Each robot has two belt drives whose motor must shift along the belt's line by 2 mm either way to tension a 5 mm pitch belt, and this part carries that motor; 600 are needed a year. From the motor's shaft as zero, the motor has a 60 mm square flange 7 mm thick, a Ø50 spigot 3 high and four 5.5 mm holes on Ø70, on the diagonals. The housing offers a flat seat with M5 threads at ±16 along the belt's line and ±37 across it, and room for 34.5 mm along and 45 mm across from the shaft, travel included. The belt pulls the shaft with about 200 N, inside a closed, dry housing.

The part only has to be flat, stiff and slotted, so it is a laser-cut plate, 64 × 88 mm. With 2 mm of travel its end comes to 34 mm from the shaft, just inside the room.

Thickness comes from the thread. The motor's screws go straight into the plate, and 5 mm of steel gives M5 a full diameter of engagement; an M5 × 12 through the 7 mm flange then ends flush. It also takes the motor's 3 mm spigot, in a hole 0.3 mm over size, which the laser can hold.

Four slots, 5.5 mm wide and lengthened by 4 mm, lie along the belt's line. They stand outside the motor's 60 mm square, so the fitter can slide the motor, tension the belt and tighten the screws with everything in place.

Zinc plating is enough in a dry housing.

CAD program (CadQuery, mm):

```python
"""Motor plate."""

import cadquery as cq

CLEAR = {3: 3.4, 4: 4.5, 5: 5.5, 6: 6.6, 8: 9, 10: 11, 12: 13.5, 16: 18}
MOTOR_60 = {"pcd": 70, "screw": 5, "spigot": 50}  # the motor that this plate carries
PLATE_L, PLATE_W, PLATE_T, SLOT_X, SLOT_Y, SLOT_TRAVEL = 64, 88, 5, 16, 37, 4  # motor plate

sheet = (
    cq.Workplane("XY")
    .box(PLATE_L, PLATE_W, PLATE_T, centered=(True, True, False))
    .edges("|Z")
    .fillet(6)
    .faces(">Z")
    .workplane(origin=(0, 0, PLATE_T))
    .tag("top")
    .hole(MOTOR_60["spigot"] + 0.3)
    # slots
    .workplaneFromTagged("top")
    .rarray(2 * SLOT_X, 2 * SLOT_Y, 2, 2)
    .slot2D(SLOT_TRAVEL + CLEAR[5], CLEAR[5])
    .cutThruAll()
    # motor threads
    .workplaneFromTagged("top")
    .polarArray(MOTOR_60["pcd"] / 2, 45, 360, 4)
    .hole(MOTOR_60["screw"])
)

result = sheet
```
